Bare solder joints and 1 mm leads on the outside of a fan module must not touch the metal bay it slides into, and this cover keeps them apart. From the centre of the end cap's rear face (x right, y up, z toward the aisle), a circuit board lies in a 26.2 mm high tray in the flat right side at x 40.6, back to a socket at z −7.5; leads run forward from it at y −13 to −8 as far as z 42, and others come from x −2 along a groove in the cap's underside at y −19.7, z 1 to 10, and rise round a corner of 3.7 mm radius. The bay's walls are at x 41.25 and y −20.65, the air reaches 55 °C, the cap ends at z 13, and 50,000 a year are needed in flame class V-0.

Only 0.65 mm is free beside the module, which leaves no room for a moulded lid. Polycarbonate film 0.2 mm thick insulates, meets V-0 and still leaves 0.45 mm to the wall. It is self-adhesive, die-cut flat and bent hot once, round the cap's 3.7 mm corner.

The side panel runs from z −5 to 43.5. It stops 2.5 mm short of the socket and reaches past the foremost leads. Its top edge lies 0.2 mm inside the tray's, so the film doesn't stand over the step.

Below, a 13 mm wide band follows the cap's full length and ends at x −4.5, beyond the point where the leads enter the groove. The panel's free corners are rounded by 1 mm, because sharp corners of film lift first when the module slides. The band's two free corners, at x −4.5, have the same 1 mm; the rounding ends at x −3.5, still 1.5 mm beyond the leads.

The part in CadQuery (millimetres):

```python
"""Lead cover. Self-adhesive insulating film over the board and all leads: along the right side, and round under the cap."""

import cadquery as cq

FAN = 40
FAN_PITCH = 41.2
HOLE_PITCH = 32
CAP_L = 13
TRAY_H = 26.2
COVER_T = 0.2
COVER_FRONT = 43.5
COVER_REAR = 5
WAY_H = 39.4
WAY_R = 3.7
WAY_START = -4.5
BOARD_H = 23
WIDTH = FAN_PITCH + FAN


def lead_way(thickness, start=WAY_START):
    """A band along the cap's underside, round its corner and up to the tray: inside the cap's surface, or outside if negative."""
    side, under = WIDTH / 2, -WAY_H / 2
    bend, knee = side - WAY_R, under + WAY_R
    return (
        cq.Workplane("XY")
        .moveTo(start, under)
        .lineTo(bend, under)
        .tangentArcPoint((side, knee), relative=False)
        .lineTo(side, -BOARD_H / 2)
        .lineTo(side - thickness, -BOARD_H / 2)
        .lineTo(side - thickness, knee)
        .tangentArcPoint((bend, under + thickness), relative=False)
        .lineTo(start, under + thickness)
        .close()
    )


def cover_outline():
    """(z, y) on the right side, down to the bend."""
    top, low, knee = TRAY_H / 2 - 0.2, 1 - HOLE_PITCH / 2, WAY_R - WAY_H / 2
    return [(0, knee), (0, -top), (-COVER_REAR, -top), (-COVER_REAR, top), (COVER_FRONT, top), (COVER_FRONT, low), (CAP_L, low), (CAP_L, knee)]


cover = (
    cq.Workplane("ZY", origin=(WIDTH / 2, 0, 0))
    .polyline(cover_outline())
    .close()
    .extrude(-COVER_T)
    .edges("|X and (<Z or >Z)")
    .fillet(1)
    .union(lead_way(-COVER_T).extrude(CAP_L).edges("|Y and <X").fillet(1))
)

result = cover
```
